One of two arms that join the cross-track of a wide paint roller frame to its handle. Measure from the track's middle, and from the arm's own centreline where it lies on the track's back.

- Track: 6061 aluminium, 12 mm high, flat back, ends 152.5 mm from the middle. The arm is welded to it.
- Handle: starts 237 mm behind the track line. Both arms enter it parallel, 20 mm apart between centres, and end at 285 mm.
- There a bed 45 mm long below and a plate 44 mm long above, 8 mm apart, clamp the arm. It must not pull out if the clamp slackens.
- Bending at the handle's front edge: 12.9 N m at most, 7.7 N m at each of 500,000 strokes.
- Left and right arms should be the same piece.
- 40,000 a year.

The arm has to run from a foot along the track to a neck beside its twin, so I bend it from one 12 mm round bar of 6061-T6, which welds to the track. Both bends lie in one plane and share a 48 mm radius, four diameters, so one bending tool makes them. The foot keeps about 18 mm of straight bar for the weld.

Two flats are milled on the neck, 8 mm apart and 45 mm long, with 3 mm radii at their ends. Bed and plate drop between the shoulders, which hold the arm lengthwise without relying on friction. This is also the weakest section: 109 mm³, so 12.9 N m gives 118 MPa and each stroke 71 MPa, against about 95 MPa for long life. With equal flats above and below, the same piece turned over serves the other side.

The model, in CadQuery:

```python
"""Yoke arm. Its foot lies along the track's back; its neck runs along Y into the bracket."""

from math import cos, radians, sin, tan
import cadquery as cq

TRACK_L = 305
ROD_D = 12
ROD_X = 10
YOKE_KNEE = 103
YOKE_SPREAD = 23
YOKE_BEND = 48
YOKE_L = 285
YOKE_NECK = (YOKE_KNEE - ROD_X) / tan(radians(YOKE_SPREAD))
NECK_FLAT, NECK_AF, RUN_OUT, ROD_IN = 45, 8, 3, 48  # the plate lies between the shoulders of a flat on each neck; the bed in a like one below

# distance from each corner of the path to the ends of its bend
knee_t = YOKE_BEND * tan(radians(90 - YOKE_SPREAD) / 2)
neck_t = YOKE_BEND * tan(radians(YOKE_SPREAD) / 2)
dx, dy = -sin(radians(YOKE_SPREAD)), cos(radians(YOKE_SPREAD))

path = (
    cq.Workplane("XY")
    .moveTo(TRACK_L / 2, 0)
    .lineTo(YOKE_KNEE + knee_t, 0)
    .tangentArcPoint((YOKE_KNEE + knee_t * dx, knee_t * dy), relative=False)
    .lineTo(ROD_X - neck_t * dx, YOKE_NECK - neck_t * dy)
    .tangentArcPoint((ROD_X, YOKE_NECK + neck_t), relative=False)
    .lineTo(ROD_X, YOKE_L)
)

arm = (
    cq.Workplane("YZ", origin=(TRACK_L / 2, 0, 0))
    .circle(ROD_D / 2)
    .sweep(path)
    .faces(">X or >Y")
    .edges()
    .chamfer(0.5)
)

flats = (
    cq.Workplane("YZ", origin=(ROD_X, YOKE_L - ROD_IN + NECK_FLAT / 2, 0))
    .rarray(1, NECK_AF + ROD_D, 1, 2)
    .box(NECK_FLAT + 2 * RUN_OUT, ROD_D, 2 * ROD_D)
    .edges("|X")
    .fillet(RUN_OUT)
)

result = arm.cut(flats)
```
